Under a mower's deck a belt runs in a shallow channel, just above the blades. The channel needs a lid against clippings and stones that the depot can take off to change the belt.

From the crankshaft's axis:
- The channel's two lips face down, each about 30 mm wide, with outer edges at 149 mm ahead and behind. Both have M6 nuts at 137 mm ahead and behind, and at 100 and 300 mm to either side.
- The deck's side skirts are 750 mm apart inside.
- A 56 mm hub turns on the axis at 2,600 rpm and passes through the lid. It is off whenever the belt is changed.
- Lid and fixings have 15 mm of height below the lips before the cutter's bolt ends sweep by.

300 machines a year, one lid each.

A flat plate is enough, since the lips already lie in one plane. I make it 748 x 298 mm, which leaves 1 mm at each skirt and covers both lips to their edges.

It is 3 mm S235. With M6 bolt heads of 4 mm below, it takes 7 of the 15 mm, so 8 mm remain to the cutter's bolt ends. Thinner sheet would save little weight on a part that stones strike.

The hub passes through a 60 mm hole, 2 mm clear all round. That is small enough to keep most clippings out, and because the hub is off for a belt change, the plate needs no split. The eight bolt holes are 7.5 mm, so they still meet nuts in a welded channel.

Laser cutting finishes the shape in one step, with no bends, and powder coating protects it.

The part in OpenSCAD (millimetres):

```openscad
// Belt cover. It closes the belt's channel, the bed, against clippings; with it and the cutter off, the belt lies open from below.

$fn = 96;

eps = 0.01;

SIDES = [1, -1];  // behind and ahead of the crankshaft
DECK_T = 3;
DECK_X = 378;
BED_W = 240;
BED_LIP = 29;
BED_SCREWS = [for (x = [-300, -100, 100, 300], s = SIDES) [x, s * (BED_W / 2 + 17)]];
CUTTER_HUB_D = 56;

module rounded_rectangle(size, r) {
    offset(r) offset(delta = -r) square(size, center = true);
}

module cover() {
    translate([0, 0, -DECK_T])
        linear_extrude(DECK_T)
            difference() {
                rounded_rectangle([2 * (DECK_X - DECK_T - 1), BED_W + 2 * BED_LIP], 4);
                circle(CUTTER_HUB_D / 2 + 2);
                for (p = BED_SCREWS)
                    translate(p) circle(d = 7.5);
            }
}

cover();
```
